- Leads liquid sample from a glass valve, through a turning glass vapour tube, into an evaporating flask.
- Datum: the tip of the valve's spigot. All distances run from there toward the flask.
- Spigot: 5.2 mm outside, parallel for 12 mm behind the tip.
- Vapour tube: 17 mm bore at its narrowest, from 99 to 370 mm, turning at up to 300 rpm. Vapour flows the other way through the same bore and needs most of it.
- The liquid must leave beyond 370 mm, inside the flask, and above the half-full level, which meets the axis at about 480 mm.
- A drip ring is pressed on about 87 mm from the tip.
- Vacuum; water, ethanol and acetone; up to 99 °C.
- It is pulled off for cleaning. One per instrument, 3,000 a year.

Hot solvent and contact with turning glass point to a fluoropolymer. FEP is clear, so the user sees the liquid run, and it can be bought as tube and simply cut.

The size is 7 mm outside and 5 mm inside. The bore stretches 0.2 mm over the spigot, which holds it without a clip. In the 17 mm vapour tube it takes 38 of 227 mm², so 83% stays open for vapour.

The length is 401 mm: 12 mm over the spigot and 389 mm beyond its tip. The end stands 19 mm past the vapour tube, so liquid drops into the flask, and about 90 mm short of the half-full level.

A tube this long and soft sags and will rest on the turning glass. FEP slides easily and does not scratch it, so I accept some wear and treat the tube as replaceable.

The part in CadQuery (millimetres):

```python
"""Feed tube. z = 0 is its end in the flask; the tip of the valve's spigot, the brief's datum, lies at z = 389."""

import cadquery as cq

NS19_L = 38
CONDENSER_U = -165
COCK_MOUTH = 117
FEED_TUBE_D = 7
FEED_BORE = 5
FEED_GRIP = 12

COCK_TIP = COCK_MOUTH - NS19_L - 20
FEED_TUBE_L = COCK_TIP + FEED_GRIP + 165 - CONDENSER_U

result = (
    cq.Workplane("XY")
    .circle(FEED_TUBE_D / 2)
    .circle(FEED_BORE / 2)
    .extrude(FEED_TUBE_L)
)
```
